Six small stamens decorate the face of a toy flower, standing out like spokes from a ring that turns at 6.5 rpm. Children push them in and should be able to pull them out with a firm tug.

The datum is the ring's front face, with radii from its centre. Each stamen has a hole at radius 12.1 mm, 3.2 mm along the radius by 1.9 mm across. The ring is 2.9 mm thick, and 2 mm down the hole widens to 4 mm along the radius. A part that stands still lies 0.15 mm behind the ring, so nothing may stick out at its back.

Beyond the ring's rim, at radius 18.5 mm, petal gears spin, out to about radius 25. Their teeth rise from 1.5 mm below the face at the rim to level with it at radius 22.5. A decorative loop passes over some stamens. Its underside is 4.5 mm above the face at radius 12 and rises outward at 16°. Loops also stand beside some holes, so keep the root within 2 mm of the hole's centre.

The only load is handling. 300,000 a year.

Between the spinning gears and the loop there is a narrow wedge. The stalk leaves the root 1.3 mm above the face and rises at 11°, so its 4.3 mm head clears the gears by about 1 mm and still passes under the loop. The stalk is 11.8 mm long and 2.2 mm thick.

The hole is oblong, so a flat plug keeps the stamen pointing outward without a separate key. Its two prongs end in 0.3 mm catches beyond the ledge. The catches have ramps behind them, which draw the stamen tight and let a firm pull take it out. Prongs only as long as the ledge is deep would be stiff, so the slit runs 2 mm up into the 3.8 mm root and doubles their free length.

I mould it in ABS, lying in the parting plane. Stalk, head and catches then form without slides.

The part in OpenSCAD (millimetres):

```openscad
/* Stamen. The origin is the middle of its hole, in the ring's front face and 12.1 mm from the ring's centre; X points outward, Z away from the face.
CROWN_BACK and CROWN_FACE are heights of the ring's back and face from a plane behind it; only their difference, the ring's thickness, counts here. */

$fn = 96;

SNUG = 0.04;
BARB = 0.35;
SLIT = 1;
PLUG_W = 3.2;
PLUG_T = 1.9;
CROWN_BACK = 5.3;
CROWN_FACE = 8.2;
STAMEN_RISE = 11;
STAMEN_L = 11.8;
PLUG_L = 2;
eps = 0.01;

// A round pin from the origin up, with a lead-in toward its top.
module peg(d, h, lead) {
    rotate_extrude()
        polygon([[0, 0], [d / 2, 0], [d / 2, h - lead], [d / 2 - lead, h], [0, h]]);
}

module arm() {
    rotate_extrude()
        polygon([
            [0, 0], [1.1, 0], [1.1, STAMEN_L - 5.4], [2.15, STAMEN_L - 4.4],
            [2.15, STAMEN_L - 0.6], [1.5, STAMEN_L], [0, STAMEN_L]
        ]);
}

// A flat plug, which cannot turn in its hole: two prongs, each with a catch beyond ledge.
// A ramp behind the catch draws the joint tight, and lets a firm pull take it apart.
module plug(ledge, tip, width = PLUG_W + SNUG, thick = PLUG_T + SNUG, catch = BARB - 0.05) {
    half = width / 2;
    high = ledge - catch;
    rotate([90, 0, 0])
        linear_extrude(thick, center = true)
            polygon([
                [half, eps], [half, ledge], [half + catch, high], [half + catch, high - 0.1], [half - 0.1, tip],
                [0.1 - half, tip], [-half - catch, high - 0.1], [-half - catch, high], [-half, ledge], [-half, eps]
            ]);
}

// The gap between the prongs, from root to beyond tip.
module slit(root, tip, thick = PLUG_T + SNUG) {
    translate([-SLIT / 2, -thick - 0.3, tip - 1])
        cube([SLIT, 2 * (thick + 0.3), root - tip + 1]);
}

module stamen() {
    tip = CROWN_BACK - CROWN_FACE;
    difference() {
        union() {
            peg(3.8, 3.2, lead = 0.4);
            translate([0, 0, 1.3])
                rotate([0, 90 - STAMEN_RISE, 0])
                    arm();
            plug(-PLUG_L, tip);
        }
        slit(2, tip);
    }
}

stamen();
```
